A toy robot's left arm swings on a shoulder pin and ends in a gripping hand, of which a separate jaw is the moving half. Datum: the shoulder axis; x runs outward from the robot's middle.

- Shoulder face: x = 54, 42 mm across. The head's flank, at x = 59.8, passes the swinging arm. The ear on it, 35 mm across and out to x = 71, has its axis 73 above the shoulder axis when the head looks ahead, and stops the arm there. Outer limit x = 90.
- Pin: shank tapering from 9.5 to 9.2 mm diameter. At x = 57.5 it carries an O-ring, 12.6 mm over the ring, to be squeezed 0.27 mm a side as a brake. From x = 74.2 two prongs spring out to 5.3 mm radius; the pin ends at 79.4.
- Jaw hinge: 8.5 forward, 33.5 below, centred at x = 68.7. Two cheeks, 16 mm apart as moulded, must be spread 0.2 mm each. Their 5 mm stubs are 1.4 long and snap in from the front.
- The hand encloses about 20 mm and holds 20 g.
- It must survive a 70 N pull.
- 60,000 a year.

One ABS moulding, open toward the body, does the whole arm: the core leaves through the open side. Walls are 2.3 mm.

The pin's bore tapers from 9.7 to 9.4 mm, 0.1 mm clear a side, and ends in a step at x = 74. The prongs spring out behind it, in a 12.2 mm recess that also guards their sides. Nearer the body the bore opens to 12.1 mm and squeezes the O-ring.

Beyond a 27 mm radius the open edge stands back to x = 60.5 or more, so the limb passes the head's flank. It does not pass the ear: the hand reaches 81 mm from the shoulder axis, and the ear comes down to 56 mm.

At the wrist a knuckle 16.4 mm wide spreads the jaw's cheeks by the 0.2 mm asked. Ramps on its front lead the stubs over a 0.5 mm lip into their bore. A rib inside stiffens the wrist.

The fixed half of the hand curves round a 20.4 mm circle. A six-sided boss on the hub and two cuffs at the wrist are styling. Whether the prongs and lips hold 70 N is to be tested.

CAD program (CadQuery, mm):

```python
"""Left arm."""

import math
import cadquery as cq

DRAFT = 1.5
FIT = 0.1
INSIDE_R = 0.5  # of the wall: the radius of inside corners
SHOULDER_X = 54
HUB_R, HUB_X, HEX_R, HEX_TURN, HEX_BLEND, HUB_END_X = 19.6, 67.5, 17.9, 11, 1.2, 78.6
ARM_X, ARM_W, ARM_WALL = 68.6, 16.2, 2.3
ARM_RIM = [(0, SHOULDER_X + 0.3), (20.7, SHOULDER_X + 0.3), (27, ARM_X - ARM_W / 2), (44, ARM_X - ARM_W / 2), (90, 63.3)]  # radius, x
HINGE = (-8.5, -33.5)
KNUCKLE_R = 5
KNUCKLE_W = 16.4
KNUCKLE_X = ARM_X + (KNUCKLE_W - ARM_W) / 2
CLAW, CLAW_R, CLAW_BORE_R, CLAW_TIP_Z = (-28.3, -53), 21.5, 10.2, -56.6
LIMB_OUTLINE = [(-8.8, -7), (-9.8, -36.5), (-25.5, CLAW_TIP_Z), (-60, CLAW_TIP_Z), (-60, -80), (24, -80), (24, -25), (8, -7)]
ELBOW, ELBOW_R = (-15, -19), 32
BACK_SLOPE, BACK_TURN = [(-70, 0), (6, 0, 14), (36, -22)], 9  # the outer face falls away toward the elbow
CUFF_ANGLES, CUFF_W, CUFF_PROUD = (-37, -58), 6.4, 1.4
PIN_RECESS_R = 6.1
PIN_CORD = 1.5
PIN_SQUEEZE = 0.27
PIN_R = 4.7
PIN_BARB_X = 74
PIN_TAPER = 0.012
PIN_RING_X = 57.5
PIN_BEAD_X = 60.2
STUB_R = 2.5
STUB_L = 1.4
STUB_BARB = 0.5


def outline(corners, plane=cq.Plane.XY(), inset=0.0):
    """A closed wire with rounded corners, looking along the plane's normal."""
    if sum(a[0] * b[1] - b[0] * a[1] for a, b in zip(corners, corners[1:] + corners[:1])) < 0:
        corners = corners[::-1]
    spots, bends = [cq.Vector(*c[:2]) for c in corners], []
    for k, (spot, corner) in enumerate(zip(spots, corners)):
        a, b = (spot - spots[k - 1]).normalized(), (spots[(k + 1) % len(spots)] - spot).normalized()
        turn = math.atan2(a.cross(b).z, a.dot(b))
        inward = cq.Vector(-a.y - b.y, a.x + b.x).normalized()
        spot = spot + inward * (inset / math.cos(turn / 2))
        r = max(corner[2] - math.copysign(1, turn) * inset, 0.5) if len(corner) > 2 else 0
        cut = r * abs(math.tan(turn / 2))
        bends.append((spot - a * cut, spot + inward * math.copysign(r / math.cos(turn / 2) - r, turn), spot + b * cut, r))
    wire = cq.Workplane(plane).moveTo(bends[-1][2].x, bends[-1][2].y)
    for start, middle, end, r in bends:
        wire = wire.lineTo(start.x, start.y)
        if r:
            wire = wire.threePointArc((middle.x, middle.y), (end.x, end.y))
    return wire.close()


def prism(corners, start, end, draft=DRAFT, inset=0.0):
    """An outline in y and z that narrows along x from start to end."""
    way = math.copysign(1, end - start)
    corners = [(way * u, *rest) for u, *rest in corners]
    near, far = (cq.Plane((x, 0, 0), (0, way, 0), (way, 0, 0)) for x in (start, end))
    far_inset = inset + abs(end - start) * math.tan(math.radians(draft))
    wires = [outline(corners, near, inset).val(), outline(corners, far, far_inset).val()]
    return cq.Workplane(obj=cq.Solid.makeLoft(wires, True))


def rib(corners, root, tip):
    """A rib that has its outline at the tip and thickens toward the root."""
    return prism(corners, root, tip, 0.6, -abs(root - tip) * math.tan(math.radians(0.6)))


def rectangle(u0, u1, v0, v1, r=0):
    return [(u, v, r) if r else (u, v) for u, v in ((u0, v0), (u1, v0), (u1, v1), (u0, v1))]


def turned(profile, at=(0, 0, 0), seam=(0, 1, 0)):
    """A body of revolution along x from corners (radius, x)."""
    normal = cq.Vector(*seam).cross(cq.Vector(1, 0, 0))
    return outline(profile, cq.Plane(at, seam, normal)).revolve(360, (0, 0, 0), (0, 1, 0))


def peg(r, start, end, at, draft=0.7):
    """A round boss or hole, r at start, that widens toward end."""
    return turned([(0, start), (r, start), (r + abs(end - start) * math.tan(math.radians(draft)), end), (0, end)], (0, *at))


def rim_side():
    """All that lies between the robot's middle and the arm's open side."""
    return turned([(0, 40), (ARM_RIM[-1][0], 40), *reversed(ARM_RIM)], seam=(0, 0, 1))


def disc(centre, r):
    return cq.Face.makeFromWires(cq.Wire.makeCircle(r, cq.Vector(*centre), cq.Vector(0, 0, 1)))


def arm_outline(inset):
    """The limb and the fixed half of the claw, in y and z."""
    edge = disc(ELBOW, ELBOW_R).fuse(disc(CLAW, CLAW_R)).clean()
    edge = edge.intersect(cq.Face.makeFromWires(outline(LIMB_OUTLINE).val())).clean()
    face = edge.cut(disc(CLAW, CLAW_BORE_R)).clean().Faces()[0]
    face = face.fillet2D(4.3 if inset else 3.4, [v for v in face.Vertices() if v.Y > -52 or v.X < CLAW[0]])
    wire = face.outerWire()
    if inset:
        wire = wire.offset2D(-inset, "arc")[0]
    return cq.Sketch().face(wire)


def outer_side(grow):
    """All that lies within the arm's outer face."""
    top = ARM_X + ARM_W / 2 + grow
    section = [(40, BACK_SLOPE[-1][0]), (40, BACK_SLOPE[0][0]), *((top + fall, y + 0.3 * grow, *r) for y, fall, *r in BACK_SLOPE)]
    return outline(section, cq.Plane.XY((0, 0, -100))).extrude(120).rotate((0, 0, 0), (1, 0, 0), -BACK_TURN)


def arm_bodies(wall=0.0):
    """Drum, six-sided boss and limb; with a wall, the rooms inside them."""
    end = HUB_END_X - wall
    drum = turned([(0, 53), (HUB_R + 0.2 - wall, 53), (HUB_R - 0.2 - wall, HUB_X - 2 - wall, 3.2 - wall), (12, HUB_X + 2 - wall), (0, HUB_X + 2 - wall)], seam=(0, 0, -1))

    corners = [(HEX_R * math.cos(a), HEX_R * math.sin(a), 4) for a in (math.radians(HEX_TURN + 60 * k) for k in range(6))]
    nut = prism(corners, 60, 81, 2, wall).intersect(
        turned([(0, 58), (24, 58), (24, end - 7), (12, end - 0.6, 8), (0, end + 0.3)], seam=(0, 0, -1))
    )
    nut = (
        nut.edges()
        .filter(lambda e: e.BoundingBox().xmin > 72 - wall and math.hypot(e.positionAt(0.5).y, e.positionAt(0.5).z) > 14.4 - wall)
        .fillet(INSIDE_R * wall or 1.5)
    )

    limb = (
        cq.Workplane("YZ", origin=(53, 0, 0))
        .placeSketch(arm_outline(wall))
        .extrude(25, taper=1.6)
        .intersect(outer_side(-wall))
    )
    top = [e for f in limb.faces().vals() if f.normalAt().x > 0.5 for e in f.Edges()]
    rim = [e for e in top if sum(e.isSame(other) for other in top) == 1]
    limb = limb.newObject(rim).fillet(INSIDE_R * wall or 1.6)
    return [drum, nut, limb]


def pin_r(x):
    """The arm's bore for the shoulder pin tapers toward the barb."""
    return PIN_R + PIN_TAPER * (PIN_BARB_X - x)


PIN_SEAT_R = pin_r(PIN_RING_X) - FIT + PIN_CORD - PIN_SQUEEZE  # the arm's seat for the O-ring


def knuckle_bore(way):
    """The bore for one of the jaw's stubs, from the middle of the knuckle outward, and the ramp that leads the stub to it from the front."""
    w, r = KNUCKLE_W / 2, STUB_R + FIT
    ramp = [(0, w - STUB_L + STUB_BARB), (-r - 0.3, w - STUB_L + STUB_BARB), (-KNUCKLE_R - 1, w - STUB_L - 0.5), (-KNUCKLE_R - 1, w + 1), (0, w + 1)]
    bore = turned([(0, 0), (r - 0.09, 0), (r + 0.06, way * (w + 5)), (0, way * (w + 5))])
    bore = bore.union(outline([(way * x, y) for y, x in ramp]).extrude(r + 0.1, both=True))
    return bore.translate((KNUCKLE_X, *HINGE))


def arm_skin():
    top, (drum, nut, limb) = ARM_X + ARM_W / 2, arm_bodies()
    skin = (
        drum.union(nut)
        .edges()
        .filter(lambda e: e.BoundingBox().xmin > HUB_X - 0.9 and e.BoundingBox().xmax < HUB_X + 1)  # where the boss meets the drum
        .fillet(HEX_BLEND)
        .union(limb)
    )
    for angle in CUFF_ANGLES:  # two cuffs round the wrist
        cuff = prism(rectangle(ELBOW_R - 9, ELBOW_R + CUFF_PROUD + 0.3, -CUFF_W / 2, CUFF_W / 2, 2.6), 54, top + 3, DRAFT)
        cuff = cuff.rotate((0, 0, 0), (1, 0, 0), angle).translate((0, *ELBOW))
        skin = skin.union(cuff.intersect(outer_side(CUFF_PROUD - 0.6)))
    return (
        skin.union(peg(KNUCKLE_R - 0.1, KNUCKLE_X + KNUCKLE_W / 2, 54, HINGE, 1))
        .union(turned([(0, 77), (9, 77), (8.3, HUB_END_X + 0.5, 0.9), (0, HUB_END_X + 0.5)]))  # bead round the pin's head
        .cut(turned([(0, PIN_BARB_X), (PIN_RECESS_R - 0.1, PIN_BARB_X), (PIN_RECESS_R, HUB_END_X - 0.1), (PIN_RECESS_R + 1.2, HUB_END_X + 1.1), (0, HUB_END_X + 1.1)]))
        .cut(knuckle_bore(1))
    )


def arm_room():
    mouth, rim, step, seat = SHOULDER_X + 0.6, ARM_X - ARM_W / 2, PIN_BEAD_X + 0.4, PIN_SEAT_R
    drum, nut, limb = arm_bodies(ARM_WALL)
    return (
        drum.union(nut)
        .union(limb)
        .cut(turned([(0, mouth), (seat + 1.5, mouth), (PIN_RECESS_R + 2, 81), (0, 81)]))
        .cut(peg(KNUCKLE_R - 0.7, 54, 80, HINGE, 0.8))
        .cut(rib([(-8.2, -36.8), (-6.9, -36.1), (1, -50.5), (-0.3, -51.2)], 80, rim + 0.8))  # rib across the wrist
        .cut(peg(1.7, rim + 0.5, 80, (-4.4, -42.3), 0.6))
        .union(turned([(0, 53.5), (seat + 0.4, 53.5), (seat + 0.4, mouth), (seat + 0.02, mouth + 0.8), (seat - 0.03, step), (pin_r(step) + 0.5, step), (pin_r(step), step + 1), (PIN_R, PIN_BARB_X), (0, PIN_BARB_X)]))
        .union(knuckle_bore(-1))
    )


def make_left_arm():
    return arm_skin().cut(arm_room()).cut(rim_side())


result = make_left_arm()
```
